Design the floor of a spraying drone's electronics bay; it also carries arms and legs. Datum: its centre, x right as seen from the front, y rearward, in mm.

- Arm clamps on top, on the diagonals at 100 and 162: M3, 19 to each side of the arm. Full thrust lifts each outer one with 487 N and presses each inner one down with 409 N, shared with a plate 40 above.
- M3: spacers (±100, 0), (0, ±122); shell posts (±112, ±38); board posts (±41, -16 and -72).
- Leg sockets, M4: x ±107.6 and ±132.6, y ±66.5 and ±79.5.
- For a 2.5 panel: 7 damper necks (±28, 10 and 66); 16 grommet (-70, -35).
- M12 glands: (64, -103), (82, -121).
- Shell's inner wall: 145 out at the sides (narrowing from y ±55 to 142 at y ±110), 147 front and rear (140 within 62 of the centre line), 178 on the diagonals. Sponge tape 4 thick seals it.

Wet with spray below. 500 a year.

The plate has to be structure and bay floor at once, so its outline follows the shell instead of being a simple octagon. I set the edge 142 mm out at the sides, narrowing with the wall to 139 mm near the corners, and 175 mm on the diagonals. That leaves about 3 mm to the wall, which squeezes the 4 mm tape by about a quarter.

Phenolic laminate insulates under a live board and can be routed in one setting, outline and holes together, with no tool to pay for at 500 a year. The bought dampers and grommet fix the thickness at 2.5 mm. The clamps tie this plate to the upper one, so the pair resists arm bending over a 40 mm gap.

All 51 holes are plain and go straight through: 3.2 mm for M3, 4.3 for M4, 7 for the dampers, 12.2 for the glands and 16.2 for the grommet. There are no large windows, because any opening would let water up into the bay.

CAD program (CadQuery, mm):

```python
"""Lower plate."""

import math
import cadquery as cq

CLEAR = {3: 3.2, 4: 4.3, 5: 5.5}  # clearance holes by screw size
PLATE_T = 2.5
PLATE_INSET = 6  # the lower plate follows the shell's outline, so far inside it
SPACERS = [(100, 0), (0, 122), (-100, 0), (0, -122)]
CLAMP_BOLT = 19
CLAMP_AT = (100, 162)  # along the arm
ARM_ANGLES = [45 + 90 * k for k in range(4)]
SHELL_SIDE, SIDE_FLAT, SIDE_END = 148, 55, 145  # half width in the middle, to where it holds, and at the corners
SHELL_FRONT, SHELL_LOBE, SHELL_CORNER = 143, 150, 181
LANE_HALF = 62
LANE_SLANT = 15
SHELL_POSTS = [(sx * 112, sy * 38) for sx in (1, -1) for sy in (1, -1)]
LEAN = 16.5
SIN = math.sin(math.radians(LEAN))
STRUT_L = 393
STRUT_Y = 73
SKID_X = 247
TEE_FLOOR = 14
LEG_FLOOR = -10
LEG_SCREWS = [(x, y) for x in (-21, 4) for y in (-6.5, 6.5)]
LEG_L = TEE_FLOOR + STRUT_L - LEG_FLOOR
LEG_TOP_X = SKID_X - LEG_L * SIN
DECK_Y = 38
DECK_PITCH = 56
DAMPER_NECK = 7
BOARD_L = 92
BOARD_W = 66
BOARD_Y = -44
BOARD_MARGIN = 5
BOARD_HOLES = [(sx * (BOARD_L / 2 - BOARD_MARGIN), sy * (BOARD_W / 2 - BOARD_MARGIN)) for sx in (1, -1) for sy in (1, -1)]
GLANDS = [(64, -103), (82, -121)]
GLAND_HOLE = 12.2
PUMP_WAY = (-70, -35)  # the pump's lead leaves the bay here, and the shell by the leg opening beside it
PUMP_NECK = 16
PUMP_HOLE = PUMP_NECK + 0.2


def swung(angle, x, y):
    """A point of the plan, turned about the middle of the frame."""
    a = math.radians(angle)
    return x * math.cos(a) - y * math.sin(a), x * math.sin(a) + y * math.cos(a)


SLIT_BOLTS, BACK_SCREWS = ([swung(a, r, s * CLAMP_BOLT) for a in ARM_ANGLES for r in CLAMP_AT] for s in (1, -1))  # on each clamp's slit side, and opposite
CLAMP_BOLTS = SLIT_BOLTS + BACK_SCREWS
SOCKET_BOLTS = [swung(a, LEG_TOP_X + x, s * STRUT_Y + y) for a in (0, 180) for s in (-1, 1) for x, y in LEG_SCREWS]
BOARD_POSTS = [(x, BOARD_Y + y) for x, y in BOARD_HOLES]
DECK_HOLES = [(sx * DECK_PITCH / 2, sy * DECK_PITCH / 2) for sx in (1, -1) for sy in (1, -1)]
DECK_MOUNTS = [(x, DECK_Y + y) for x, y in DECK_HOLES]


def rounded(before, corner, after, radius):
    """Start, middle and end of the arc that rounds a corner."""
    p = cq.Vector(*corner)
    u = (cq.Vector(*before) - p).normalized()
    v = (cq.Vector(*after) - p).normalized()
    half_angle = u.getAngle(v) / 2
    setback = radius / math.tan(half_angle)
    middle = p + (u + v).normalized() * (radius / math.sin(half_angle) - radius)
    return [(q.x, q.y) for q in (p + u * setback, middle, p + v * setback)]


def shell_plan(inset):
    """The outline at the seam: a corner face for each arm, and a lane sunk into front and back."""
    corner = SHELL_CORNER * math.sqrt(2)
    quarter = [(SHELL_SIDE, SIDE_FLAT, 300), (SIDE_END, corner - SIDE_END, 16), (corner - SHELL_LOBE, SHELL_LOBE, 24), (LANE_HALF + LANE_SLANT, SHELL_LOBE, 20), (LANE_HALF, SHELL_FRONT, 12)]
    half = quarter + [(-x, y, r) for x, y, r in reversed(quarter)]
    corners = half + [(-x, -y, r) for x, y, r in half]
    points = [c[:2] for c in corners]
    arcs = [rounded(points[i - 1], points[i], points[(i + 1) % len(points)], c[2]) for i, c in enumerate(corners)]

    start, middle, end = arcs[0]
    plan = cq.Workplane("XY").moveTo(*start).threePointArc(middle, end)
    for start, middle, end in arcs[1:]:
        plan = plan.lineTo(*start).threePointArc(middle, end)
    return plan.close().offset2D(-inset)


LOWER_PLATE_HOLES = {CLEAR[3]: CLAMP_BOLTS + SPACERS + SHELL_POSTS + BOARD_POSTS, CLEAR[4]: SOCKET_BOLTS, DAMPER_NECK: DECK_MOUNTS, GLAND_HOLE: GLANDS, PUMP_HOLE: [PUMP_WAY]}

plate = shell_plan(PLATE_INSET).extrude(PLATE_T)
for d, places in LOWER_PLATE_HOLES.items():
    plate = plate.faces(">Z").workplane(origin=(0, 0, PLATE_T)).pushPoints(places).hole(d)

result = plate
```
